Sixteen magnets in two rows of eight make up a motor's rotor, and this part carries them and closes their magnetic circuit. Each magnet has a flat base 32 mm wide and 32.2 mm long and is 6 mm thick in the middle; its crown must lie 48 mm from the axis. The part shrinks onto a steel shaft ground to 48.06 mm and fits between two end plates 65 mm apart. Round it stands a core with twelve teeth, which makes the magnets cog 24 times a turn; this drag should be cancelled as far as possible. Speed reaches 3,000 rpm and torque 45 N m. 10,000 a year.

The field in this part hardly changes as it turns with its magnets, so it need not be laminated. Solid S355, turned from hollow bar, is cheaper and grips the shaft along its full length: the 48 mm bore leaves 0.06 mm of shrink.

Crowns at 48 mm less 6 mm of magnet put the seats at 42 mm, or 84 mm across flats. The outside is turned to 90 mm first, which leaves each flat 32.3 mm wide, just enough for a 32 mm magnet.

Cogging 24 times a turn means one period every 15°. The two rows of flats are therefore set 7.5° apart, half a period, so that their pulls oppose. Each row is 32.5 mm long and is milled from its own end. Both ends of the bore have 1 mm chamfers to start the shaft.

CAD program (CadQuery, mm):

```python
"""Rotor core."""

import cadquery as cq

SHEET = 0.5
SHEETS = 130
STACK = SHEETS * SHEET
CORE_SEAT = 48
POLES, CORE_ROUND, CORE_FLATS = 8, 90, 84
ROW, ROW_STEP = STACK / 2, 7.5                     # two rows of magnets, half a period apart, cancel the cogging of 24 periods a turn
ROWS = ((0, ROW_STEP), (ROW, 0))                    # rear and front: where each begins on the core, and its angle

rear, front = [
    cq.Workplane("XY", origin=(0, 0, start))
    .polygon(POLES, CORE_FLATS, circumscribed=True)
    .extrude(ROW)
    .rotate((0, 0, 0), (0, 0, 1), angle)
    for start, angle in ROWS
]

core = (
    cq.Workplane("XY")
    .circle(CORE_ROUND / 2)
    .circle(CORE_SEAT / 2)
    .extrude(STACK)
    .intersect(rear.union(front))
    .edges(cq.selectors.RadiusNthSelector(0))
    .chamfer(1)
)

result = core
```
